The lid of a paint case serves as an easel, and a rail along each side of it guides and clamps the prop that sets its angle. Measured from the hinge end and the lid's lower edge, an M4 carriage bolt (domed head 10.5 mm, neck 4 mm square) goes through from outside at 8.5 mm height, slides from 201.5 mm with the lid shut to 132 mm with it upright, where it must stop, and has to resist 82 N of sliding. The end rails are 10 mm thick, lie flush with the rail's ends at 0 and 340 mm and reach 6 mm past its inner face, and a 3 mm panel lies flush with the top at 23 mm, its edge 5.8 mm past that face; 40,000 a year.

Clamping decides this rail. With friction of 0.2 on its inner and outer faces, 82 N of sliding needs 82 / 0.4 = 205 N from the bolt. Beside the slot, the bolt's head bears on about 41 mm², so the wood sees 5 MPa, which beech carries across its grain.

The rail is moulded beech, 340 x 23 x 10 mm. Its slot is 4.5 mm wide, so the square neck slides but can't turn. It goes right through only from 130 to 210 mm: at 132 mm the 4 mm bolt meets its end and stops the lid. A blind slot 4 mm deep continues the line to 140 mm overall on the outer face.

Rebates 6 mm deep, at the ends for the end rails and along the top for the panel, leave a 4 mm lip that hides their edges. The outer top edge is rounded to 4 mm.

The part in CadQuery (millimetres):

```python
"""Lid side rail. x counts from the middle of its length, 170 mm from the hinge end, y from the lower edge and z from the outer face."""

import cadquery as cq

LENGTH = 340
WALL, LIP = 10, 4  # a rebate leaves a lip
PLY = 3
LID_H = 23
SIDE_R = 4
SLOT_L, SLOT_W, SLOT_Z = 140, 4.5, 8.5
SLOT_SEAT, STOP_SLOT_L = 4, 80  # only this length goes right through, and its end stops the open lid
PANEL_Z = LID_H - PLY


def housings(spacing, width, face, depth):
    """Cuts across the grain in a board's inner face."""
    return (
        cq.Workplane("XY", origin=(0, 0, face - depth))
        .rarray(spacing, 1, 2, 1)
        .rect(width, 4 * LID_H)
        .extrude(depth)
    )


def slots(points, length, width, depth):
    """Slots along the grain, from the face on z = 0."""
    return cq.Workplane("XY").pushPoints(points).slot2D(length, width).extrude(depth)


def lid_strip(length, radius):
    """The moulding of the lid's frame: rounded outside, rebated for the panel."""
    return (
        cq.Workplane("YZ")
        .moveTo(0, 0)
        .lineTo(LID_H - radius, 0)
        .tangentArcPoint((LID_H, radius), relative=False)
        .lineTo(PANEL_Z, LIP)
        .lineTo(PANEL_Z, WALL)
        .lineTo(0, WALL)
        .close()
        .extrude(length / 2, both=True)
    )


result = (
    lid_strip(LENGTH, SIDE_R)
    .cut(housings(LENGTH - WALL, WALL, WALL, WALL - LIP))
    .cut(slots([(0, SLOT_Z)], SLOT_L, SLOT_W, SLOT_SEAT))
    .cut(slots([(0, SLOT_Z)], STOP_SLOT_L, SLOT_W, WALL))
)
```
